- 500 a year, for the cable socket on the back of a robot arm's base.
- It keeps dust and hosed water (IP65) out of the joint between socket and connector plate.
- The socket's foot is 43 × 93 mm with 4 mm corners, a rigid metal flange 4 mm thick.
- The plate behind is 8 mm aluminium with an opening of 35 × 65 mm, corners 4 mm, on the same centre.
- Four M4 screws on 32 × 83 mm clamp the socket.
- The socket must sit firmly when its heavy plug is levered on and off.

Both faces are flat and stiff, so a thin, solid rubber sheet seals them. Thick foam would let the socket rock each time the plug is levered in.

I take 1 mm NBR, which the four screws squeeze to about 0.85 mm. The outline follows the socket's foot, 43 × 93 mm, and the window follows the 35 × 65 mm opening. That leaves a band 4 mm wide along the sides and 14 mm at the ends, where the screws are.

The four 4.5 mm holes keep at least 2.75 mm of rubber to the outer edge, so they don't tear out in handling. Everything lies in one plane, so the piece is die cut from sheet.

CAD program (CadQuery, mm):

```python
"""Socket gasket."""

import cadquery as cq

CLEAR = {2: 2.4, 2.5: 2.9, 3: 3.4, 4: 4.5, 5: 5.5, 6: 6.6, 8: 9}  # ISO 273 medium
GASKET = 1
SOCKET_CUT = (35, 65)
SOCKET_HOLES = (32, 83)
SOCKET_FOOT = (43, 93)

opening = cq.Workplane("XY").rect(*SOCKET_CUT).extrude(GASKET).edges("|Z").fillet(4)

gasket = (
    cq.Workplane("XY")
    .rect(*SOCKET_FOOT)
    .extrude(GASKET)
    .edges("|Z")
    .fillet(4)
    .cut(opening)
    .faces(">Z")
    .workplane(origin=(0, 0, GASKET))
    .rarray(*SOCKET_HOLES, 2, 2)
    .hole(CLEAR[4])
)

result = gasket
```
